- Rigid core of a soft bushing. Six bushings carry a 6 kg camera on a drone, and the core must keep the camera attached if the gel tears.
- Stack from the deck up: lower gel, 8.4 mm high when free; 3 mm camera plate; upper gel, 3.9 mm when free; a 2 mm washer.
- The gel's bore is 6 mm, and it works best squeezed by 10 to 15 %.
- An M3 x 10 screw comes up through the 4 mm deck, an M3 x 8 screw down through the washer.
- Pull if one bushing holds everything: 232 N.
- Outdoors, constant vibration. 360 a year.

The screws must be fully tight, yet the gel must not be crushed, so the sleeve's length sets the squeeze. The free stack is 8.4 + 3 + 3.9 = 15.3 mm. A 14 mm sleeve takes out 1.3 mm, or 11 % of the gel's height, however hard the screws are turned.

It is 6 mm across, to fill the gel's bore. The M3 thread runs right through, which is simpler to tap than two blind holes. Each screw enters 6 mm, so 2 mm remain between their tips.

The wall round the thread has 21 mm² of section, and 232 N gives 11 MPa. Aluminium 6061 is ample, light and quick to turn from bar. Both ends are chamfered 0.3 mm so that they don't cut the gel as it slides on.

The model, in FreeCAD:

```python
"""Damper sleeve. Limits the gel's squeeze and keeps the camera captive"""

import FreeCAD as App
import Part
from FreeCAD import Vector

EDGE_BREAK = 0.3
GEL_LOW = 7.5
GEL_HIGH = 3.5
CAMERA_PLATE_T = 3
SLEEVE_D, SLEEVE_L = 6, GEL_LOW + CAMERA_PLATE_T + GEL_HIGH

sleeve = Part.makeCylinder(SLEEVE_D / 2, SLEEVE_L)
rims = [e for e in sleeve.Edges if isinstance(e.Curve, Part.Circle)]
sleeve = sleeve.makeChamfer(EDGE_BREAK, rims)
sleeve = sleeve.cut(Part.makeCylinder(3 / 2, SLEEVE_L + 2, Vector(0, 0, -1)))

result = sleeve
Part.show(result)
```
